Design the levelling foot for a bench incubator. There are four per cabinet, so 6,000 a year.

Each foot sits on the lower end of an M8 x 30 hexagon screw, which runs up into a nut in the cabinet. The head is 13 mm across flats and 5.3 mm high. Users turn the foot by hand to level the cabinet, and the screw must turn with it. One thin M8 nut, 4 mm high, holds the foot to the screw. A second one above it locks against the cabinet's base, and a spanner must reach it.

At the lowest setting the base is 20 mm above the bench. The cabinet's front edge is 30 mm from the screw's axis, and the foot shouldn't show beyond it.

Full, the cabinet may weigh up to 151 kg. On an uneven bench two feet carry it all, 740 N each. Spilt water and ethanol reach the foot.

At 6,000 a year a mould pays, and it forms the hexagon pocket that makes screw and foot turn together. Glass-filled polyamide, PA6-GF30, carries the load and doesn't rust.

The foot is 52 mm across, 4 mm inside the cabinet's front edge, and easy to grip. It is 16 mm high, which leaves 4 mm under the base: just the lock nut, open to a thin spanner.

The pocket is 13.3 mm across flats and 8 mm deep, so the screw's head stays 2.7 mm off the bench. Above it, a 4 mm web is clamped between head and nut. The nut's chamfered face is 11.6 mm across and the hole 8.4 mm, so it bears on about 50 mm²: 740 / 50 = 15 MPa, low for this material.

A solid disc would sink as it cools. The foot is therefore a cup with a 3.5 mm sole, a rim of about 3 mm and a central boss, all drafted. Radii of 1.6 mm join the walls to the sole.

CAD program (build123d, mm):

```python
"""Foot."""

from build123d import *

FLOOR = 20
FOOT_D = 52
FOOT_NUT, FOOT_WEB = 4, 4  # M8 levelling screw with thin nuts
CUT = Mode.SUBTRACT


def turned(profile):
    with BuildPart() as part:
        with BuildSketch(Plane.XZ):
            Polygon(*profile, align=None)
        revolve(axis=Axis.Z)
    return part.part


FOOT_H, FOOT_BOSS = FLOOR - FOOT_NUT, FLOOR - 2 * FOOT_NUT
FOOT_SOLE, FOOT_FILLET = 3.5, 1.6

r = FOOT_D / 2
with BuildPart() as part:
    add(turned([(4.2, 0), (r - 3, 0), (r - 0.6, 2.5), (r, FOOT_H), (r - 3, FOOT_H), (r - 3.6, FOOT_SOLE), (10.5, FOOT_SOLE), (10.2, FOOT_BOSS), (4.2, FOOT_BOSS)]))
    fillet(part.edges().filter_by_position(Axis.Z, FOOT_SOLE - 0.1, FOOT_SOLE + 0.1), FOOT_FILLET)
    with BuildSketch():  # keys the head of the levelling screw
        RegularPolygon(6.65, 6, major_radius=False)
    extrude(amount=FOOT_BOSS - FOOT_WEB, taper=0.7, mode=CUT)

result = part.part
```
